Body of a small two-wheel classroom robot. Millimetres: x ahead of the axle, y off the centre line, z above ground.

- Two gearmotors inside, mounting faces at y ±46.5, axle z 32.5. Each has a 7 mm journal at x 0, a 4 mm pip at x 11, a lug 1 mm proud at x 30.3, and M3 bolts at x 20.5, 8.75 above and below the axle.
- Wheels from y ±49 outward, pushed on with 35 N.
- M3 studs stand on top at z 53: x 77.5 and 58.5, y ±13.3; x 45, y ±33.5; x -16, y ±26.
- A servo, 22.6 long and 11.8 wide, hangs over the top with its middle at x 68, y 0 and its underside at z 53.1.
- Leads pass through the top at x 82 (3 wide), x 30 (two 6 x 4.4 plugs) and x 7 (16 x 4.4 and 7.6 x 2.5 plugs).
- Floor plate below, top at z 17.5: M3 at x 81 and -33, y ±25. Screw heads, 4.2 across, rise from it at x 82.5, y ±7.5.
- Rear caster at z 17.5: 2.2 mm screws at x -28, y ±7.5, driven from above.
- At most 150 g. 3,000 a year.

One folded piece can give every face in the list: a deck for the studs, side walls for the motors, and end walls with 16 mm inward lips for floor plate and caster. At 3,000 a year I laser-cut the blank from 1.52 mm aluminium 5052-H32 and make six bends, so there is no mould to pay for. It weighs about 110 g.

Pushing a wheel on bends the side wall at the deck: 35 N x 20.5 mm over 40 mm of wall gives 718/15.4 = 47 MPa, and the sheet yields near 190.

The studs go into M3 threads tapped in the deck, three turns each. Two 6.5 mm holes in the deck let a screwdriver reach the rear caster's screws, and 5.5 mm holes in the front lip clear the screw heads below. The walls stop 3.4 mm short of the corners, where round reliefs let neighbouring bends meet without tearing. The front wall has a smile cut through it.

CAD program (CadQuery, mm):

```python
"""Shell. Deck, four walls and two lips, folded from one blank; z = 0 is the underside of the lips.
Here x counts backward from the axle, so the nose is at -x."""

import cadquery as cq

SHEET = 1.52                                # stock gauge nearest to 1.5
BEND_R = SHEET
NOSE_X, TAIL_X, BOX_W = -89, 41, 96
FLOOR_Z, DECK_Z, AXLE_Z = 16, 53, 32.5      # underside of the floor plate, top of the deck, wheel axis
SHELL_Z = FLOOR_Z + SHEET
BOX_L, BOX_X, BOX_H = TAIL_X - NOSE_X, (NOSE_X + TAIL_X) / 2, DECK_Z - SHELL_Z
CORNER_GAP, RELIEF_R, RELIEF_IN = 3.4, 1.3, 3.7     # the walls end this far short of the corners; round relief in the deck
LIP_W = 16                                  # inward lips at both ends
FLOOR_SCREW_IN, FLOOR_SCREW_Y = 8, 25       # the floor screws go into threads in the lips
LIP_HOLE_D, ACCESS_D = 5.5, 6.5             # room for the front caster's screw heads; a driver's way through the deck to the rear caster's
M3 = 3
M3_CLEAR = 3.4
SMILEY_Z, SMILEY_NOSE_D = 34.5, 8           # the other sizes of the smiley count from its nose
SMILEY_EYE, SMILEY_EYE_D = (9.2, 4.1), 5
SMILEY_MOUTH, SMILEY_MOUTH_W = ((-12.8, 0.5), (0, -8.9), (12.8, 0.5)), 1.8
SMILEY_BROW, SMILEY_BROW_W = ((4.9, 8.9), (9.1, 10.3), (13.3, 8.9)), 1.6
SPARE_X, SPARE_Z, SPARE_D, SPARE_PITCH, SPARE_SCREW_D = -64.3, 30.8, 7, 18, 3
SHAFT_HOLE_D, PIP_HOLE_D = 8, 4.4
LUG_HOLE_D = 6
SLOT_X, SLOT_L, SLOT_W = -7, 35, 5.5        # deck slot for the line sensor and servo leads
PORT_X, PORT_D = -30, 20                    # deck hole for the motor leads
SERVO_WINDOW, LEAD_NOTCH = (24, 13), (29.6, 6)      # deck window under the servo, with a notch at each end
SPARE_FRONT_TAPS = ((-73.3, 31), (-63.6, 31))
SPARE_REAR_TAPS = ((9, 15), (33, 15), (33, 26))
GEAR_BOLT_X, GEAR_BOLT_PITCH = -20.5, 17.5
PIP_X = -11
LUG_X = -30.3
FRONT_CASTER_X = -82.5
REAR_CASTER_X = 28
EAR_Y = 7.5
CASTER_HOLE_D = 2.4
PLATE_X = -68
PLATE_POST_PITCH = (19, 26.6)
BOARD_FRONT_POST = (-45, 33.5)
BOARD_REAR_POST = (16, 26)


def both_sides(*spots):
    """Each (x, y) on the left and on the right of the centre line."""
    return [(x, side * y) for x, y in spots for side in (-1, 1)]


def row(count, pitch):
    """Evenly spaced places about zero."""
    return [(k - (count - 1) / 2) * pitch for k in range(count)]


PLATE_POSTS = both_sides(*((PLATE_X + dx, PLATE_POST_PITCH[1] / 2) for dx in row(2, PLATE_POST_PITCH[0])))
BOARD_POSTS = both_sides(BOARD_FRONT_POST, BOARD_REAR_POST)
DECK_TAPS = PLATE_POSTS + BOARD_POSTS + both_sides(*SPARE_FRONT_TAPS, *SPARE_REAR_TAPS)
FLOOR_SCREWS = both_sides((NOSE_X + FLOOR_SCREW_IN, FLOOR_SCREW_Y), (TAIL_X - FLOOR_SCREW_IN, FLOOR_SCREW_Y))
FRONT_CASTER_SCREWS, REAR_CASTER_SCREWS = both_sides((FRONT_CASTER_X, EAR_Y)), both_sides((REAR_CASTER_X, EAR_Y))
RELIEFS = both_sides((NOSE_X + RELIEF_IN, BOX_W / 2 - RELIEF_IN), (TAIL_X - RELIEF_IN, BOX_W / 2 - RELIEF_IN))


def arc_slot(sketch, points, width):
    """Add a round-ended slot along the arc through three points."""
    points = [cq.Vector(*p) for p in points]
    arc = cq.Edge.makeThreePointArc(*points)
    center, k = arc.arcCenter(), width / 2 / arc.radius()
    outer = [center + (p - center) * (1 + k) for p in points]
    inner = [center + (p - center) * (1 - k) for p in points]
    return (
        sketch.moveTo(outer[0].x, outer[0].y)
        .threePointArc(outer[1], outer[2])
        .tangentArcPoint(inner[2], relative=False)
        .threePointArc(inner[1], inner[0])
        .tangentArcPoint(outer[0], relative=False)
        .close()
    )


def smiley():
    """The openings in the front wall, about the nose."""
    sketch = (
        cq.Workplane("YZ", origin=(NOSE_X, 0, SMILEY_Z - SHELL_Z))
        .circle(SMILEY_NOSE_D / 2)
        .pushPoints([(side * SMILEY_EYE[0], SMILEY_EYE[1]) for side in (-1, 1)])
        .circle(SMILEY_EYE_D / 2)
    )
    sketch = arc_slot(sketch, SMILEY_MOUTH, SMILEY_MOUTH_W)
    for side in (-1, 1):
        sketch = arc_slot(sketch, [(side * a, b) for a, b in SMILEY_BROW], SMILEY_BROW_W)
    return sketch.extrude(SHEET, both=True)


# deck and side walls
base = cq.Workplane(origin=(BOX_X, 0, 0))
channel_l = BOX_L - 2 * CORNER_GAP
channel = (
    base.box(channel_l, BOX_W, BOX_H, centered=(True, True, False))
    .edges("|X and >Z").fillet(BEND_R + SHEET)
    .cut(
        cq.Workplane(origin=(BOX_X, 0, 0))
        .box(channel_l, BOX_W - 2 * SHEET, BOX_H - SHEET, centered=(True, True, False))
        .edges("|X and >Z").fillet(BEND_R)
    )
)

# end walls and lips
ends_w = BOX_W - 2 * CORNER_GAP
ends = (
    cq.Workplane(origin=(BOX_X, 0, BOX_H / 2))
    .box(BOX_L, ends_w, BOX_H)
    .edges("|Y").fillet(BEND_R + SHEET)
    .cut(
        cq.Workplane(origin=(BOX_X, 0, BOX_H / 2))
        .box(BOX_L - 2 * SHEET, ends_w, BOX_H - 2 * SHEET)
        .edges("|Y").fillet(BEND_R)
    )
    .cut(cq.Workplane(origin=(BOX_X, 0, 0)).box(BOX_L - 2 * LIP_W, ends_w, 4 * SHEET))
)

shell = channel.union(ends)

# cable ways, driver's ways, corner reliefs and M3 threads in the deck
for size in (SERVO_WINDOW, LEAD_NOTCH):
    shell = shell.cut(
        cq.Workplane(origin=(PLATE_X, 0, BOX_H)).box(*size, 4 * SHEET).edges("|Z").fillet(1)
    )
shell = (
    shell.copyWorkplane(cq.Workplane(origin=(0, 0, BOX_H)))
    .pushPoints([(PORT_X, 0)]).hole(PORT_D, 2 * SHEET)
    .pushPoints([(SLOT_X, 0)]).slot2D(SLOT_L, SLOT_W, 90).cutBlind(-2 * SHEET)
    .pushPoints(REAR_CASTER_SCREWS).hole(ACCESS_D, 2 * SHEET)
    .pushPoints(RELIEFS).hole(2 * RELIEF_R, 2 * SHEET)
    .pushPoints(DECK_TAPS).hole(M3, 2 * SHEET)
)

shell = shell.cut(smiley())

# holes in the side walls, about the axle
shell = (
    shell.copyWorkplane(cq.Workplane("XZ", origin=(0, -BOX_W / 2, AXLE_Z - SHELL_Z)))
    .pushPoints([(0, 0)]).hole(SHAFT_HOLE_D)
    .pushPoints([(PIP_X, 0)]).hole(PIP_HOLE_D)
    .pushPoints([(LUG_X, 0)]).hole(LUG_HOLE_D)
    .pushPoints(both_sides((GEAR_BOLT_X, GEAR_BOLT_PITCH / 2))).hole(M3_CLEAR)
    .pushPoints([(SPARE_X, SPARE_Z - AXLE_Z)]).hole(SPARE_D)
    .pushPoints([(SPARE_X + dx, SPARE_Z - AXLE_Z) for dx in row(2, SPARE_PITCH)]).hole(SPARE_SCREW_D)
)

# holes in the lips
shell = (
    shell.copyWorkplane(cq.Workplane(origin=(0, 0, SHEET)))
    .pushPoints(FLOOR_SCREWS).hole(M3, SHEET)
    .pushPoints(FRONT_CASTER_SCREWS).hole(LIP_HOLE_D, SHEET)
    .pushPoints(REAR_CASTER_SCREWS).hole(CASTER_HOLE_D, SHEET)
)

result = shell
```
